A throwaway plastic mixer hangs under a glue valve and is changed several times a day. This part holds it on. Heights are measured down from the valve's lower face, on the common axis.

- Valve nose: male M22 × 1.5 from 3 to 15 mm, then a tapered spigot that seals in the mixer's mouth at about 14.2 mm diameter.
- Mixer: a bell of 17 mm diameter from 16 to 28.5 mm, then a 9.4 mm tube.
- A steel sleeve round that tube, 12 mm outside, starts at 29 mm and must be carried, bonded in line with the axis.
- Resin pressure: up to 26 bar.
- A flat plate stands 16 mm behind the axis, with an opening for a spanner.
- Tightened to 3 N·m; resin and solvent may drip on it.
- 120 a year.

The mixer has to be drawn up its taper harder than the resin pushes it off. At 26 bar that push is 2.6 × π/4 × 14.2² = 412 N. Tightening an M22 thread to 3 N·m gives about 3 / (0.2 × 0.022) = 680 N, so the joint stays shut.

Hexagon bar in 6061-T6 brings its spanner flats with it and needs only sawing, drilling, boring, reaming and tapping. Across flats it is 27 mm. That leaves 2.5 mm of wall outside the thread, and the corners turn at 15.6 mm, just clear of the plate. A 30 mm hexagon would strike it at 17.3.

The nut runs from 3 to 40.5 mm below the valve. Its thread is 15 mm deep, and the 20.5 mm bore beyond clears the bell. A floor at 28.5 mm presses on the bell's shoulder. The floor is 12 mm thick and reamed to 12.05 mm, which gives the sleeve 11.5 mm of bonded length.

CAD program (FreeCAD, mm):

```python
"""Mixer nut. Its floor draws the mixer's bell onto the valve's tapered spigot."""

import math

import FreeCAD as App
import Part
from FreeCAD import Vector

MIXER_THREAD = (22, 1.5)
NOSE_L = 15
MIXER_RIM = 16
MIXER_BELL = 12.5
MIXER_NUT = 27
NUT_TOP = 3
NUT_FLOOR = 12
JACKET_D = 12
DOWN = Vector(0, 0, -1)


def hexagon(across, z=0):
    r = across / 2 / math.cos(math.radians(30))
    angles = [math.radians(60 * i) for i in range(6)]
    points = [Vector(r * math.cos(a), r * math.sin(a), z) for a in angles]
    return Part.Face(Part.makePolygon(points + points[:1]))


top, floor = Vector(0, 0, -NUT_TOP), MIXER_RIM + MIXER_BELL
nut = hexagon(MIXER_NUT, -NUT_TOP).extrude(DOWN * (floor + NUT_FLOOR - NUT_TOP))
for d, depth in [
    (MIXER_THREAD[0], NOSE_L),
    (MIXER_THREAD[0] - MIXER_THREAD[1], floor - NUT_TOP),
    (JACKET_D + 0.05, floor + NUT_FLOOR),
]:
    nut = nut.cut(Part.makeCylinder(d / 2, depth, top, DOWN))

result = nut
Part.show(result)
```
